- One sheet of a servo motor's 115 mm stator core: 22 N m continuous, 55 N m peak.
- Datum: the shaft axis.
- Housing: aluminium bore 156.00, up to 110 °C; it must still grip the core then. A 6 mm pin at the top reaches in to radius 73.9 and clocks the core.
- Rotor: eight poles, 95 across the magnets, 95.6 over their band; at most about 0.9 T in the gap. The field alternates at 100 Hz at rated speed.
- Winding: twelve coils, one round each tooth, between radius 52.4 and 67.4. A needle 2.6 wide lays the wire through the slot openings. Slot insulation is 0.5 thick.
- End insulators: one 2.4 mm peg per tooth, at radius 70.
- 690,000 sheets a year.

An alternating field calls for thin insulated sheet: M400-50A, 0.5 mm. The quantity pays for a progressive die, which punches slots, then bore, then blanks the outline.

The bore is 97 mm, giving a 1 mm magnetic gap and 0.7 mm of clearance to the band. Each tooth gathers a 25.4 mm pitch of gap flux into 14 mm: at most 0.9 × 25.4 / 14 = 1.6 T. The yoke carries half of a tooth's flux each way and is 7.2 mm deep behind the slots.

Slot openings are 4 mm, which lets the 2.6 mm needle through. The slots' outer corners have 1 mm radii.

The outside is 156.25 mm, a 0.25 mm shrink fit that keeps 0.09 mm of grip at 110 °C. The pin's notch is 6.2 wide and lies over a tooth's centre line, where the yoke's flux divides. Peg holes are 2.5 mm.

The part in build123d (millimetres):

```python
"""Stator lamination."""

from math import cos, radians, sin, tan
from build123d import *

FLANGE = 180
AXIS_H = FLANGE / 2
BORE_D = 156
PIN_D = 6
PIN_L = 16
SHEET = 0.5
SHRINK_FIT = 0.25  # the frame is fitted at 200 C; it outgrows the steel by 0.018 in 10 K, so 0.09 of grip is left at 110 C
STATOR_D, STATOR_BORE, SLOTS = BORE_D + SHRINK_FIT, 97, 12
PIN_TIP_R = AXIS_H - PIN_L - 0.1
NOTCH_R, NOTCH_W = PIN_TIP_R - 0.4, PIN_D + 0.2  # takes the stator pin
TOOTH_W, TOOTH_ROOT, TIP_ROOT, SLOT_MOUTH, SLOT_FILLET = 14, 68.5, 51, 4, 1
PEG_R = 70
PEG_HOLE = 2.5
HALF_PITCH = 180 / SLOTS


def on_tooth(radial, across):
    """A point given beside a tooth, seen from the middle of the next slot."""
    a = radians(HALF_PITCH)
    return radial * cos(a) + across * sin(a), radial * sin(a) - across * cos(a)


def slot_side(radial, inset=0):
    """Half the slot's width at a radius, inside a lining of the given thickness."""
    return radial * tan(radians(HALF_PITCH)) - (TOOTH_W / 2 + inset) / cos(radians(HALF_PITCH))


def slot_walls(start, inset=0):
    """Up one tooth, along the yoke and down the next."""
    half = [(start, slot_side(start, inset)), on_tooth(TOOTH_ROOT - inset, TOOTH_W / 2 + inset)]
    return [(x, -y) for x, y in half] + [((TOOTH_ROOT - inset) / cos(radians(HALF_PITCH)), 0)] + half[::-1]


def slot_outline(start, inset=0):
    with BuildSketch() as s:
        Polygon(*slot_walls(start, inset), align=None)
        fillet([v for v in s.vertices() if v.X > start + 1], SLOT_FILLET - inset)
    return s.sketch


def stator_notch():
    with BuildSketch() as s, Locations((0, NOTCH_R)):
        RectangleRounded(NOTCH_W, STATOR_D / 2 + 0.6 - NOTCH_R, 0.3, align=(Align.CENTER, Align.MIN))
    return s.sketch


slot, notch = slot_outline(TIP_ROOT), stator_notch()
with BuildPart() as p:
    with BuildSketch():
        Circle(STATOR_D / 2)
        Circle(STATOR_BORE / 2, mode=Mode.SUBTRACT)
        with PolarLocations(0, SLOTS, HALF_PITCH):
            add(slot, mode=Mode.SUBTRACT)
        with PolarLocations(TIP_ROOT, SLOTS, HALF_PITCH):
            Rectangle(2 * SLOT_MOUTH, SLOT_MOUTH, mode=Mode.SUBTRACT)
        with PolarLocations(PEG_R, SLOTS):
            Circle(PEG_HOLE / 2, mode=Mode.SUBTRACT)
        add(notch, mode=Mode.SUBTRACT)
    extrude(amount=SHEET)

result = p.part
```
